A spray nozzle of about 0.35 kg hangs on a stalk under each arm of a crop-spraying drone, and the stalk must give way by 45° in any direction when it strikes crops or is pushed aside for packing, then hang straight again. The joint that allows this fixes to a flat metal underside. From the centre of a 16 mm hole there, which opens into the hollow arm with its inner edge 14.5 to 16.3 mm above the underside, M3 threads lie at (21.5, 7) and (−21.5, −7) mm, used with spacer sleeves 5 mm across and 3.2 mm long under a 9 mm flange. Below, it holds a 16 mm tube with a groove 3 mm wide and 0.6 mm deep, starting 3 mm from the tube's top, and a 7 mm hose clamp is available. An 8 mm hose and a 3.5 mm lead run through the middle, and water in the arm must drain out beside them. Pesticides and spray oils wet it daily; 4,000 a year.

Giving way in every direction and springing back calls for rubber, not a pivot. Spray oils swell EPDM, so I choose CR. It is pressed in a split mould with a core from each end.

The free neck is 24 mm long and 24 mm across round a 13 mm bore, which passes hose and lead side by side. Three ribs, 35 mm across, surround it and the top of the tube's seat.

A 54 × 28 × 4 mm flange takes the screws. Its 5.2 mm holes fit the spacer sleeves, so the screws tighten on metal and don't crush the rubber. Above the flange a 15.9 mm spigot, 17 mm tall, lines the hole to keep its metal edge off hose and lead where they turn down out of the arm. A 14 mm spigot would end 0.5 to 2.3 mm below the hole's inner edge, which could then chafe them; this one ends 0.7 to 2.5 mm above it. Its rim alone would hold water back, so it has two notches, 3 mm wide and reaching down to 14 mm, on the sides toward the flange's short ends, where the arm's floor is lowest. Hose and lead sink less than 1 mm into the notches and stay clear of the metal.

The tube enters 18 mm. A moulded bead drops into its groove, and the hose clamp sits on a 22 mm waist right over it. With adhesive as well, that resists the pull of a snagged crop.

The model, in FreeCAD:

```python
"""Stalk joint."""

import FreeCAD as App
import Part
from FreeCAD import Vector


SIDES = (-1, 1)
KEEL_Z = -33
JOINT_D = 35
JOINT_H = 46
STEM_D = 16
STALK_SCREWS = [(s * 21.5, s * 7) for s in SIDES]
DOWN = Vector(0, 0, -1)


def turn_z(profile):
    """Revolves (radius, z) about z."""
    points = [Vector(radius, 0, z) for radius, z in profile]
    face = Part.Face(Part.makePolygon(points + points[:1]))
    return face.revolve(Vector(0, 0, 0), Vector(0, 0, 1), 360)


LINER_HOLE = 16
HOSE_HOLE = 13
NOTCH_W, NOTCH_DEPTH = 3, 3  # the spigot's rim stands above the arm's floor; two notches let the water out
JOINT_FLOOR, JOINT_NECK, JOINT_WAIST, JOINT_SEAT, JOINT_BORE, JOINT_EYE = 4, 24, 22, 18, STEM_D + 0.1, 5.2
BEAD_Z, BEAD_W, BEAD_H, EAR_CLAMP_W = -3, 3, 0.6, 7  # an ear clamp presses a bead of the rubber into a groove of the stem


def stem_seat():
    """The room that the stem takes in the rubber, as (radius, z)."""
    r, top = JOINT_BORE / 2, JOINT_SEAT - JOINT_H
    bead = [(r, -0.1), (r - BEAD_H, -0.9), (r - BEAD_H, 0.9 - BEAD_W), (r, 0.1 - BEAD_W)]
    return [(0, top), (r, top), *((radius, top + BEAD_Z + z) for radius, z in bead), (r, -JOINT_H - 25), (0, -JOINT_H - 25)]


def make_stalk_joint():
    """A ribbed rubber neck, so that the stalk gives way to crops and can be pushed aside for packing; its spigot lines the hose's hole."""
    neck, waist, rib, liner, top = JOINT_NECK / 2, JOINT_WAIST / 2, JOINT_D / 2, LINER_HOLE / 2 - 0.05, -KEEL_Z - 16
    ribs = [p for z, above, below in ((-11, neck, neck), (-19.5, neck, neck), (-28, neck, waist)) for p in ((above, z + 2), (rib, z + 1), (rib, z - 1), (below, z - 2))]
    lip = JOINT_SEAT - JOINT_H + BEAD_Z - EAR_CLAMP_W
    plate = Part.makeBox(54, 28, JOINT_FLOOR, Vector(-27, -14, -JOINT_FLOOR))
    plate = plate.makeFillet(5, [e for e in plate.Edges if e.BoundBox.ZLength > JOINT_FLOOR / 2])
    body = turn_z([(0, top), (liner - 0.2, top), (liner, 0), (liner, -1), (neck, -1), *ribs, (waist, lip), (neck, lip), (neck, lip - 2), (waist - 1, -JOINT_H), (0, -JOINT_H)])
    joint = plate.fuse(body).removeSplitter()
    joint = joint.cut(Part.makeCylinder(HOSE_HOLE / 2, top + JOINT_H, Vector(0, 0, top), DOWN))
    joint = joint.cut(turn_z(stem_seat()))
    joint = joint.cut(Part.makeBox(LINER_HOLE, NOTCH_W, 2 * NOTCH_DEPTH, Vector(-LINER_HOLE / 2, -NOTCH_W / 2, top - NOTCH_DEPTH)))
    for x, y in STALK_SCREWS:
        joint = joint.cut(Part.makeCylinder(JOINT_EYE / 2, JOINT_FLOOR, Vector(x, y, 0), DOWN))
    return joint.removeSplitter()


result = make_stalk_joint()
Part.show(result)
```
